This is the body of a ball screw slide. We need 1,200 a year: of each three, two lie on a table and one spans 416 mm as a beam. Lengths count from the end away from the motor, heights from the face under the guide rail.

- Rail: 24 wide, M4 screws every 40 mm. The first is at 27 on the table and at 10 on the beam.
- Bearing block: sole 24 wide, M4 screws at 442 and 452, two 3 mm dowels at 447, 13.25 apart and 3 proud. Looking toward the motor, the right one is 6.5 off the centre line and the left one 6.75.
- Plates at 0 and 475: two M5 screws 20 apart, 6 below; two 3 mm dowels 16 apart, 11.5 below.
- Table or beam supports: M4 screws from below on the centre line, at 16, 42, 432 and 458.

The screw pulls with 680 N. Buyers also want to add M4 fixings below and M3 fixings at the sides, anywhere, with the plates on.

The rail's holes fall in different places on table and beam, so a continuous slot for M4 nuts serves both. That and the buyer's fixings call for an extrusion, and 1,200 a year pays for its die. I make it 42 × 15 mm in 6063-T6.

An 8 mm floor remains under the rail's slot and takes the M4 threads. Two ports in the section are tapped M5, 14 deep, at both ends. Two slots below take M4 square nuts and one in each side takes M3 nuts. Windows near the motor end, centred at 465, let nuts in with both plates on.

An extruded face isn't true enough for a rail, so a seat 24.1 wide and 0.5 deep is milled along the top. It lines up rail and bearing block. The block's dowels pass the 680 N into a reamed hole and a slot 0.5 longer than wide, so the pair can't bind. The ends are milled, with reamed holes for the plates' dowels.

The part in CadQuery (millimetres):

```python
"""Long profile. X runs across, Y up from the underside, Z from the end away from the motor.

The brief's heights count from the face under the rail, which lies at Y = 14.5.
"""

import cadquery as cq

MODULE_W = 42
LONG_L = 475
PRESS = 0.02  # interference of a pressed dowel
CORE = {2: 1.6, 3: 2.5, 4: 3.3, 5: 4.2}
DOWEL_D, DOWEL_L, DOWEL_OUT, DOWEL_DEEP = 3, 10, 3, 3.5  # within a module: it stands so far out, into a hole so deep
DOWEL_SLOT = 0.5  # the slot points at the hole and is so much longer than wide: it takes up the scatter of their distance
REAM_STOCK, REAM_RUN = 0.2, 0.5  # the drill is so much smaller than the reamer, and goes so much deeper
PROFILE_H = 15
PROFILE_R = 0.5
SEAT_DEEP, SEAT_PLAY = 0.5, 0.1  # the seat that lines up the rail and the bearing block
SEAT_H = PROFILE_H - SEAT_DEEP
TOP_SLOT = (5.2, 2.5, 8.4, 7)  # slot 5, for the rail's nuts
FLOOR_T = PROFILE_H - TOP_SLOT[3]  # under that slot; it takes the M4 threads that carry the module
BASE_SLOT = (4.5, 1.5, 7.4, 5.1)  # for the buyer's M4 square nuts, DIN 557 or DIN 562
SIDE_SLOT = (3.4, 1.3, 5.8, 6)  # for ISO 4032 M3 nuts
BASE_SLOT_SPAN = 30
SIDE_SLOT_H = 10
PORT_SPAN, PORT_H, PORT_THREAD = 20, 8.5, 14
PORTS = [(side * PORT_SPAN / 2, PORT_H) for side in (-1, 1)]
PLATE_DOWELS = [(side * 8, 3) for side in (-1, 1)]  # in each end; they set the plate's bore on the screw's axis
WINDOW_AT = LONG_L - 10  # nuts enter the long profile's slots here, with both plates on
WINDOW_L, WINDOW_R, WINDOW_DEEP, WINDOW_CUTTER_D = 14, 3, 2.5, 20
LONG_BLOCK_AT = LONG_L - 48
BLOCK_SCREWS = [15, 25]  # from the bearing block's face away from the motor, which lies at LONG_BLOCK_AT
DOWEL_SPAN, DOWEL_AT = 13, sum(BLOCK_SCREWS) / 2  # two dowels pass the thrust to the profile
BLOCK_DOWELS = [-DOWEL_SPAN / 2, (DOWEL_SPAN + DOWEL_SLOT) / 2]  # hole and slot leave the same wall to the rail's T-slot
RAIL_W = 24
BASE_SPAN = 416
BEAM_LEFT = -237
UPRIGHT_SPAN = 26
BEAM_TAPS = [side * BASE_SPAN / 2 + way * UPRIGHT_SPAN / 2 - BEAM_LEFT for side in (-1, 1) for way in (-1, 1)]


def reamed(places, diameter, depth):
    """A blind hole for a dowel at the current locations."""
    return places.cboreHole(round(diameter) - REAM_STOCK, diameter, depth, depth + REAM_RUN)


def t_slot(opening, lip, width, depth):
    """A cutter for a slot that opens at the origin and runs into +Y."""
    mouth = cq.Workplane("XY").center(0, depth / 2).rect(opening, depth).extrude(LONG_L)
    room = cq.Workplane("XY").center(0, (lip + depth) / 2).rect(width, depth - lip).extrude(LONG_L)
    return mouth.union(room)


def profile():
    """The extruded section: two slots below, one in each side and one for the rail, and two screw ports."""
    body = cq.Workplane("XY").box(MODULE_W, PROFILE_H, LONG_L, centered=(True, False, False))
    for way in (-1, 1):
        body = body.cut(t_slot(*BASE_SLOT).translate((way * BASE_SLOT_SPAN / 2, 0, 0)))
        side_slot = t_slot(*SIDE_SLOT).rotate((0, 0, 0), (0, 0, 1), way * 90)
        body = body.cut(side_slot.translate((way * MODULE_W / 2, SIDE_SLOT_H, 0)))
    body = body.cut(t_slot(*TOP_SLOT).rotate((0, 0, 0), (0, 0, 1), 180).translate((0, PROFILE_H, 0)))
    body = body.edges("|Z").fillet(PROFILE_R)
    return body.cut(cq.Workplane("XY").pushPoints(PORTS).circle(CORE[5] / 2).extrude(LONG_L))


bar = profile()

# Threads and dowel holes in both ends
near_end = cq.Workplane(cq.Plane((0, 0, 0), (-1, 0, 0), (0, 0, -1)))
far_end = cq.Workplane("XY", origin=(0, 0, LONG_L))
for end in (near_end, far_end):
    bar = bar.copyWorkplane(end).pushPoints(PORTS).hole(5, PORT_THREAD)
    bar = reamed(bar.copyWorkplane(end).pushPoints(PLATE_DOWELS), DOWEL_D - PRESS, DOWEL_L - DOWEL_OUT)

# Seat for the rail and the bearing block
seat = cq.Workplane("XY").box(RAIL_W + SEAT_PLAY, SEAT_DEEP, LONG_L, centered=(True, False, False))
bar = bar.cut(seat.translate((0, SEAT_H, 0)))

# Screws through the floor
taps = sorted(BEAM_TAPS + [LONG_BLOCK_AT + z for z in BLOCK_SCREWS])
bar = bar.copyWorkplane(cq.Workplane("XZ")).pushPoints([(0, z) for z in taps]).hole(4, FLOOR_T)

# Hole and slot for the bearing block's dowels
seat_plane = cq.Workplane("ZX", origin=(0, SEAT_H, 0))
hole_at, slot_at = [(LONG_BLOCK_AT + DOWEL_AT, x) for x in BLOCK_DOWELS]
bar = reamed(bar.copyWorkplane(seat_plane).pushPoints([hole_at]), DOWEL_D, DOWEL_DEEP)
bar = (
    bar.copyWorkplane(seat_plane)
    .pushPoints([slot_at])
    .slot2D(DOWEL_SLOT + DOWEL_D, DOWEL_D, 90)
    .cutBlind(-DOWEL_DEEP)
)

# Windows for the nuts
base_windows = (
    cq.Workplane("XZ")
    .pushPoints([(side * BASE_SLOT_SPAN / 2, WINDOW_AT) for side in (-1, 1)])
    .rect(BASE_SLOT[2], WINDOW_L)
    .extrude(-WINDOW_DEEP)
    .edges("|Y")
    .fillet(WINDOW_R)
)
side_windows = (
    cq.Workplane("XZ", origin=(0, SIDE_SLOT_H, 0))
    .pushPoints([(side * ((MODULE_W + WINDOW_CUTTER_D) / 2 - WINDOW_DEEP), WINDOW_AT) for side in (-1, 1)])
    .circle(WINDOW_CUTTER_D / 2)
    .extrude(SIDE_SLOT[2] / 2, both=True)
)
result = bar.cut(base_windows).cut(side_windows)
```
